- Two long feelers for a toy insect, sold to children of eight and up. They should sway when the toy shakes.
- Datum: midway between two 0.6 mm holes in the face, which are 2.1 mm apart and run straight ahead through 1.3 mm of plastic.
- Behind the face is a hollow 5.7 mm deep, closed at the back once the head is on. Two lugs there leave 4.6 mm between them.
- Shipping tray: up to 50 mm to either side, 25 mm ahead and 15 mm up.
- Tips must give way harmlessly against skin or an eye.
- It must not pull out through the face, and benches have no time for knots or adjusting.
- 300,000 toys a year.

The tips decide the material. A 10 mm length of 0.4 mm nylon line buckles at about 0.1 N, so PA6 monofilament is soft enough and still sways. One strand makes both feelers. It is curled and looped over a warm former and cut with a hot knife.

The loop behind the face holds when both feelers are pulled together. When one is pulled alone, the loop leaves only friction and the line's stiffness at the bend to resist. The 0.4 mm line runs freely in its 0.6 mm hole, and over 1.3 mm of plastic the other's curl bows only 1.3² / (8 x 21) = 0.01 mm. So with the loop alone, a child's tug on one feeler would draw the whole strand out, which the brief forbids. An aluminium sleeve 1 mm across and 1.2 mm long is therefore crimped at the former on the loop's left flank, which is straight for 1.5 mm. It can't pass either hole: the left feeler stops after 1.7 mm, and the right one after about 10 mm, when the sleeve has come round the loop. Its grip on the line must be tested. The loop flares to 4.2 mm, which clears the lugs, and is 5.6 mm deep, so the closed back keeps it from slipping inward. Each half of the loop is set 6 degrees wider than it sits, which presses the line against the outer side of its hole.

Outside, each end splays 8 degrees, sweeps through 160 degrees at 21 mm radius and finishes with 7 mm straight. Its plane rises 13 degrees outward. The pair spans 86 mm and reaches about 19 mm ahead, inside the tray. Both ends are chamfered.

The model, in build123d:

```python
"""Antennae. x runs ahead, y to the left and z up; the datum midway between the holes is at x 22.5, y 0, z -0.7."""

import math
from build123d import *

NECK_X = 15.5
HEAD_ROOM = [
    (NECK_X - 0.5, 4, 1.95, 0.4, -4.2, -7.55),
    (17, 3.55, 1.9, 0.3, -3.9, -7.2),
    (18.6, 2.8, 1.7, 0.1, -3.4, -6.3),
    (20.2, 2.1, 1.2, -0.1, -2.5, -4.7),
    (21.2, 1.7, 0.5, -0.4, -1.7, -3),
]
ANTENNA_D, ANTENNA_HOLE_Y, ANTENNA_Z, ANTENNA_CHAMFER = 0.4, 1.05, -0.7, 0.05
ANTENNA_HOLE = 0.6
ANTENNA_PINCH, LOOP_SPRING = 0.1, 6  # each half of the loop is set so many degrees wider than it sits, so its arm is drawn into the outer side of its hole
ANTENNA_Y = ANTENNA_HOLE_Y + (ANTENNA_HOLE - ANTENNA_D) / 2 + ANTENNA_PINCH
LOOP_R, LOOP_FLARE, KINK_R = 1.9, 15, 6  # the loop flares behind the face and ends just short of the hollow's closed back, so it can't slip inward; outward it holds both feelers pulled together, and the sleeve holds one pulled alone
SLEEVE_D, SLEEVE_L = 1, 1.2  # aluminium, crimped on the loop's left flank; too wide for the holes
KINK_X, CURL_X = HEAD_ROOM[-1][0], 22.5
CURL_R, CURL_ANGLE, CURL_TIP = 21, 160, 7  # the sweep and its straight end: 66 long, and 86 across the pair
CURL_SPLAY, CURL_RISE = 8, 13  # degrees by which it splays from the face, and by which its plane rises outward


def wire_path(start, heading, toward, moves):
    """Centre line of a bent wire, and where and how it ends. Moves: ("FEED", length), ("TURN", angle), ("BEND", angle, radius, and any preset)."""
    at, heading, toward, edges = Vector(start), Vector(heading), Vector(toward), []
    for word, size, *radius in moves:
        if word == "FEED":
            edges.append(Edge.make_line(at, at + heading * size))
        elif word == "TURN":
            toward = toward.rotate(Axis((0, 0, 0), heading), size)
        else:
            spindle = Axis((0, 0, 0), heading.cross(toward))
            edges.append(Edge.make_tangent_arc(at, heading, at + (toward - toward.rotate(spindle, size)) * radius[0]))
            heading, toward = heading.rotate(spindle, size), toward.rotate(spindle, size)
        at = edges[-1] @ 1 if edges else at
    return edges, at, heading, toward


def bent_wire(d, start, heading, toward, moves, end_chamfer):
    path = Wire(wire_path(start, heading, toward, moves)[0])
    with BuildPart() as wire:
        with BuildSketch(Plane(start, z_dir=heading)):
            Circle(d / 2)
        sweep(path=path)
        chamfer([face.edge() for face in wire.faces().filter_by(GeomType.PLANE)], end_chamfer)
    return wire.part


def antenna_route():
    """From the left tip in to the face, round the loop, and out to the right tip."""
    curl = [("TURN", CURL_RISE), ("BEND", CURL_SPLAY, KINK_R), ("BEND", CURL_ANGLE, CURL_R), ("FEED", CURL_TIP)]
    _, tip, heading, toward = wire_path((CURL_X, ANTENNA_Y, ANTENNA_Z), (1, 0, 0), (0, 1, 0), curl)
    flare = math.radians(LOOP_FLARE)
    slant = ((LOOP_R + KINK_R) * math.cos(flare) - KINK_R - ANTENNA_Y) / math.sin(flare)
    arm = [("FEED", CURL_X - KINK_X), ("BEND", LOOP_FLARE, KINK_R), ("FEED", slant), ("TURN", 180), ("BEND", 90 + LOOP_FLARE, LOOP_R, -LOOP_SPRING)]
    mirrored = [("TURN", -CURL_RISE), *curl[1:]]
    return tuple(tip), tuple(-heading), tuple(toward), curl[::-1] + arm + arm[::-1] + mirrored


with BuildPart() as antennae:
    add(bent_wire(ANTENNA_D, *antenna_route(), ANTENNA_CHAMFER))
    # the left flank is the route's sixth edge; the sleeve is drawn as one with the line
    flank = wire_path(*antenna_route())[0][5]
    with Locations(Plane(flank @ 0.5, z_dir=flank % 0.5)):
        Cylinder(SLEEVE_D / 2, SLEEVE_L)

result = antennae.part
```
